- Purpose: close the filler of a 10-litre spray tank on a drone, opened at every refill by a wet, gloved hand.
- Filler neck: outside thread 80 mm, pitch 3 mm, running 17 mm down from the lip. Between the thread and the foot the neck narrows to 76 mm, which clears the cap's thread. A foot 84 mm across begins 21.5 mm below the lip.
- Seal: a flat rubber ring, 81 mm outside and 2 mm thick, squeezed to 1.7 mm on the lip. It must stay in the cap when the cap is off.
- Vent: a bought one-way valve that snaps into a 6 mm hole through 3 mm of material. It lets air in as the tank empties.
- Pressure: only sloshing liquid.
- Surroundings: farm chemicals, sun, dust.
- Quantity: 200 a year.

Two hundred a year don't pay for a mould with an unscrewing core, so I turn the cap from black acetal. It cuts a clean thread and runs smoothly on a plastic neck. The carbon black in it keeps off the sun, which makes natural acetal chalk and crack.

The vent valve fixes the top at 3 mm. The skirt is 20 mm long. With the seal squeezed it ends 18.3 mm below the lip, 3.2 mm clear of the neck's foot, so the cap always closes on its seal. About 14 mm of thread engages, which is more than four turns.

Above the thread a recess, 80.4 mm in diameter and 4.5 mm deep, does two jobs: the threading tool runs out in it, and the 81 mm ring springs into it and stays there.

The wall is 4 mm, which makes the cap 88 mm across, a size a glove can grasp. Twelve flutes give grip. They are 1.2 mm deep and leave 2.8 mm of wall outside the thread. The top edge has a 1 mm chamfer.

CAD program (CadQuery, mm):

```python
"""Filler cap."""

import cadquery as cq

FILLER_D = 80
VENT_D = 6
FILLER_CAP = (FILLER_D, 20, 3, 12)
CAP_WALL = 4
CAP_EDGE = 1
CAP_RELIEF = (4.5, 0.2)
FLUTE = (10, 1.2)


def spun(*points):
    """A profile of (radius, z), revolved about z."""
    return cq.Workplane("XZ").polyline(points).close().revolve(360, (0, 0, 0), (0, 1, 0))


def screw_cap(d, skirt, top, flutes):
    """z = 0 is the face that bears on the gasket; the skirt is threaded up to its relief."""
    r, (relief, over) = d / 2 + CAP_WALL, CAP_RELIEF
    body = spun((0, 0), (d / 2 + over, 0), (d / 2 + over, -relief), (d / 2, -relief), (d / 2, -skirt), (r, -skirt), (r, top - CAP_EDGE), (r - CAP_EDGE, top), (0, top))
    cutters = (
        cq.Workplane("XY")
        .polarArray(r + FLUTE[0] / 2 - FLUTE[1], 0, 360, flutes)
        .circle(FLUTE[0] / 2)
        .extrude(2 * skirt, both=True)
    )
    return body.cut(cutters)


result = screw_cap(*FILLER_CAP).faces(">Z").workplane(origin=(0, 0, 0)).hole(VENT_D)
```
